- Forms one wall of an adjustable gas passage in a turbine housing. Twelve vanes slide endways through it by 15 mm, and it must close the gaps round them.
- Datum: its seat in the housing, two flat rings of 82 to 88 mm and 120 to 128 mm diameter, with a deep pocket between.
- It fits round an 82 mm spigot, 1.5 mm high, and inside a 128 mm bore.
- A retaining ring, 123 mm inside, lies from 1.6 mm above the seat.
- Vane section: a nose of 1.5 mm radius centred 56.5 mm from the axis, and a tail of 0.8 mm radius centred at 47 mm, 20 degrees further round, joined by straight sides. Pitch 30 degrees.
- Vanes are stainless 316.
- Gas at up to 700 °C; the housing may still be cold.
- The pocket fills with gas through the plate, so pressure on the two sides is nearly equal.
- 20,000 a year.

Heat decides the fits. At 700 °C a 63 mm radius grows 63 × 18.5e-6 × 680 = 0.8 mm. The plate is therefore 126 mm across in the 128 mm bore, with 1.0 mm of room all round. Its hole is 82.8 mm and locates it on the spigot.

The plate is stainless 316, like the vanes, so slots and vanes move outward together as they heat. That allows a slot only 0.4 mm larger than the vane all round, which limits leakage.

With gas on both sides the plate carries little, and 1.5 mm sheet is enough. It fills the height of the spigot and leaves 0.1 mm under the retaining ring, so it can slide as it grows.

Outline, hole and all twelve slots are stamped in one stroke of a compound die, which keeps the slots true to each other. The narrowest webs, between slots and edges, are about 4.4 mm, nearly three times the thickness, so they hold up in the die.

CAD program (FreeCAD, mm):

```python
"""Shroud plate."""

from math import asin, atan2, cos, degrees, dist, radians, sin

import FreeCAD as App
import Part
from FreeCAD import Vector

NOZZLE_IN = 41
NOZZLE_OUT = 63
HOT_PLAY = 1
VANES = 12
VANE_PHASE = 14.5
VANE_SPAN = 20
VANE_NOSE = (56.5, 1.5)
VANE_TAIL = (47, 0.8)
SHROUD_T = 1.5
SLOT_PLAY = 0.4
NOZZLE_BORE = NOZZLE_OUT + HOT_PLAY


def polar(r, angle):
    return r * cos(radians(angle)), r * sin(radians(angle))


VANE_ANGLES = [VANE_PHASE + 360 / VANES * k for k in range(VANES)]


def vane(play=0):
    """A vane's section: round nose outside, thin tail inside, leaning the way the gas swirls."""
    a, b = polar(VANE_NOSE[0], VANE_SPAN / 2), polar(VANE_TAIL[0], -VANE_SPAN / 2)
    ra, rb = VANE_NOSE[1] + play, VANE_TAIL[1] + play
    way = degrees(atan2(b[1] - a[1], b[0] - a[0]))
    side = 90 - degrees(asin((ra - rb) / dist(a, b)))
    left, right = way + side, way - side

    def rim(center, r, angle):
        x, y = polar(r, angle)
        return Vector(center[0] + x, center[1] + y, 0)

    nose = Part.Arc(rim(a, ra, left), rim(a, ra, way + 180), rim(a, ra, right))
    tail = Part.Arc(rim(b, rb, right), rim(b, rb, way), rim(b, rb, left))
    edges = [
        nose.toShape(),
        Part.LineSegment(rim(a, ra, right), rim(b, rb, right)).toShape(),
        tail.toShape(),
        Part.LineSegment(rim(b, rb, left), rim(a, ra, left)).toShape(),
    ]
    return Part.Face(Part.Wire(edges))


SHROUD_R = (NOZZLE_IN + 0.4, NOZZLE_BORE - HOT_PLAY)  # room to grow when hot

plate = Part.makeCylinder(SHROUD_R[1], SHROUD_T).cut(Part.makeCylinder(SHROUD_R[0], SHROUD_T))
slot = vane(SLOT_PLAY).extrude(Vector(0, 0, SHROUD_T))
for angle in VANE_ANGLES:
    plate = plate.cut(slot.rotated(Vector(0, 0, 0), Vector(0, 0, 1), angle))

result = plate
Part.show(result)
```
